Under the table of a welding positioner hangs a servo motor that needs shielding from spatter and knocks.

Use the gear axis beside it as datum. The motor's axis is 101 mm out; its body is 130 mm square and reaches 200 mm below its mounting plate. Power and encoder plugs leave on the side farthest from the gear axis and must stay within reach.

The mounting plate is 16 mm thick. It is round, 296 mm across, with a tab 144 mm wide that runs out to 176 mm. Each edge of the tab has M4 threads at mid-thickness, 145 and 163 mm out. On one side a steel plate of the frame passes 150 mm from the gear axis, 22.5 degrees askew so that it nears the tab's outer end, and reaches 22 mm below the mounting plate. The space below is otherwise free. The motor must keep its cooling air. 120 a year.

Three sides need cover and one must stay open for the plugs, so a U-shaped sheet fits the job. It is 2 mm S235, laser-cut, bent twice and powder coated.

The back stands 6 mm from the motor and the legs 7 mm, so air can rise between them. The guard runs 11 mm past the motor's end and is open there.

Its legs are 144 mm apart inside and lie against the tab's edges. Only two ears, 34 mm long, rise beside the tab to take the M4 screws. The rest of the upper edge is cut away 1 mm below the plate, because the round part of the plate is wider than the guard. Four screws free it from the sides, without touching the motor. The outer one beside the frame has only 19 mm in front of its button head, too little for a common key: it takes a 2.5 mm hex key with the short leg cut to 12 mm.

The part in OpenSCAD (millimetres):

```openscad
// Motor guard. The gear axis is z, with z = 0 lying 39 mm above the mounting plate; the motor is on +x.

$fn = 96;
eps = 0.01;

CLEAR_M4 = 4.5;

CASE_H = 39;
LID_T = 16;
LID_TAB = [176, 72];
GUARD_X = 28;
GUARD_H = 225;
GUARD_T = 2;
GUARD_SCREWS = [145, 163];
GUARD_EAR = [GUARD_SCREWS[0] - 7, -CASE_H - LID_T - 1];  // where its two ears begin

low = -CASE_H - LID_T - GUARD_H + 14;
high = -CASE_H - 2;

// A rectangle from x = 0, centred on y, with corners of radius r.
module panel(length, width, r) {
    translate([r, r - width / 2])
        offset(r = r)
            square([length - 2 * r, width - 2 * r]);
}

// The section of a bent U: its back lies on x = 0, its legs point to +x.
module channel(width, legs, t, r) {
    difference() {
        panel(3 * legs, width, r + t);
        translate([t, 0])
            panel(3 * legs - 2 * t, width - 2 * t, r);
        translate([legs, -width])
            square([3 * legs, 2 * width]);
    }
}

module guard_holes() {
    for (side = [-1, 1], x = GUARD_SCREWS)
        translate([x, side * LID_TAB[1], -CASE_H - LID_T / 2])
            rotate([-side * 90, 0, 0])
                translate([0, 0, -eps])
                    cylinder(d = CLEAR_M4, h = GUARD_T + 2 * eps);
}

module guard() {
    difference() {
        translate([GUARD_X, 0, low])
            linear_extrude(high - low)
                channel(2 * (LID_TAB[1] + GUARD_T), LID_TAB[0] - GUARD_X - 4, GUARD_T, GUARD_T);
        translate([0, -LID_TAB[0], GUARD_EAR[1]])
            cube([GUARD_EAR[0], 2 * LID_TAB[0], -GUARD_EAR[1]]);
        guard_holes();
    }
}

guard();
```
